An operator opens a hot oven's drawer many times a day by this pull handle.

Requirements, in mm from the middle of its seating plane:

- Two M4 screws come from behind at x ±64 and enter up to 8 deep.
- At least 18 of finger room between seat and grip.
- A decorative aluminium strip, 96 long, 14 high and 1.5 thick, is glued flush into the front. Its back has a lengthwise groove at mid-height, of radius 2.2 and 0.5 deep, to locate it.
- Outward pull of 200 N, anywhere on the grip.
- The seats are insulated; the handle itself reaches about 50 °C.
- Bright metal finish, no sharp edges.
- Quantity: 2,000 a year.

A bow with a recess, a locating bead and blind screw holes would take several milling set-ups. At 2,000 a year a zinc die casting repays its tool, and zinc takes chrome well.

The die parts at mid-height, with 1° of draft each way. The bow is 136 wide, 14 high and 25.5 deep, with about 19.4 of finger room. Its legs are 8 wide, which leaves 2 mm of metal beside each M4 thread; the threads are 10 deep in 14 deep cores.

The bar is 6 thick, but only about 4.4 behind the strip. Taken as a beam with free ends, it sees 200 x 128 / 4 = 6,400 N mm, or about 150 MPa, below zinc's proof stress of some 210. The strip's bed has 0.3 at each end, and a 0.5 high bead fits the groove. The edges along top and bottom are rounded by 1.5.

CAD program (OpenSCAD, mm):

```openscad
// Handle. A bow that stands on y = 0; the die parts at z = 0.

$fn = 96;
eps = 0.01;

SIDES = [1, -1];
HANDLE_PITCH = 128;  // M4 at 128, the furniture standard
HANDLE_OUT = 25.5;
HANDLE_H = 14;
HANDLE_LEG = 8;
HANDLE_BAR = 6;
HANDLE_R = 14;
HANDLE_EDGE = 1.5;
GRIP_L = 96;
GRIP_T = 1.5;
GRIP_SEAM = 0.3;
BEAD_R = 2;
BEAD_H = 0.5;
GRIP_GLUE = 0.05;
HANDLE_THREAD = 10;
HANDLE_CORE = 14;
HANDLE_DRAFT = 1;

tapped = true;

wide = HANDLE_PITCH + HANDLE_LEG;
lean = HANDLE_H / 2 * tan(HANDLE_DRAFT);

// The rounded edge above a drafted wall: [inset from the wall's foot, z]
edge_steps = 12;
edge_in = (HANDLE_H / 2 - HANDLE_EDGE) * tan(HANDLE_DRAFT) + HANDLE_EDGE / cos(HANDLE_DRAFT);
edge = [
    for (i = [0 : edge_steps])
        let (a = HANDLE_DRAFT + (90 - HANDLE_DRAFT) * i / edge_steps)
            [edge_in - HANDLE_EDGE * cos(a), HANDLE_H / 2 - HANDLE_EDGE + HANDLE_EDGE * sin(a)]
];

module at_corners(x, y) {
    for (sx = SIDES, sy = SIDES)
        translate([sx * x, sy * y, 0])
            children();
}

module both_halves() {
    children();
    mirror([0, 0, 1]) children();
}

module outside() {
    hull()
        both_halves()
            at_corners(wide / 2 - HANDLE_R, HANDLE_OUT - HANDLE_R)
                rotate_extrude()
                    polygon(concat(
                        [[0, 0], [HANDLE_R, 0]],
                        [for (p = edge) [HANDLE_R - p[0], p[1]]],
                        [[0, HANDLE_H / 2]]
                    ));
}

// The opening flares in convex layers, each running out through the top
module window() {
    r = HANDLE_R - HANDLE_BAR;
    wall = [for (p = concat([[0, -eps]], edge)) [r - lean + p[0], p[1]]];
    both_halves()
        for (i = [0 : len(wall) - 2])
            hull()
                at_corners(wide / 2 - HANDLE_LEG - r, HANDLE_OUT - HANDLE_BAR - r)
                    rotate_extrude()
                        polygon([
                            [0, wall[i][1]],
                            wall[i],
                            wall[i + 1],
                            [wall[i + 1][0], HANDLE_H / 2 + eps],
                            [0, HANDLE_H / 2 + eps]
                        ]);
}

// the grip's bed
module grip_bed() {
    r = 0.5;
    translate([0, -HANDLE_OUT, 0])
        both_halves()
            hull()
                at_corners(GRIP_L / 2 + GRIP_SEAM + lean - r, GRIP_T + GRIP_GLUE + lean - r)
                    translate([0, 0, -eps])
                        cylinder(h = HANDLE_H / 2 + 2 * eps, r1 = r - lean, r2 = r);
}

// The bead along the handle
module grip_bead(radius) {
    translate([0, GRIP_T - HANDLE_OUT - BEAD_H + radius, 0])
        rotate([0, 90, 0])
            cylinder(h = GRIP_L + 2, r = radius, center = true);
}

module pierce(d, depth = 3) {
    for (s = SIDES)
        translate([s * HANDLE_PITCH / 2, eps, 0])
            rotate([90, 0, 0])
                cylinder(h = depth + eps, d = d);
}

difference() {
    union() {
        difference() {
            outside();
            window();
            translate([-wide, 0, -HANDLE_H])
                cube([2 * wide, 2 * HANDLE_OUT, 2 * HANDLE_H]);
            grip_bed();
        }
        grip_bead(BEAD_R);
    }
    if (tapped) {
        pierce(4, HANDLE_THREAD);
        pierce(3.3, HANDLE_CORE);
    }
}
```
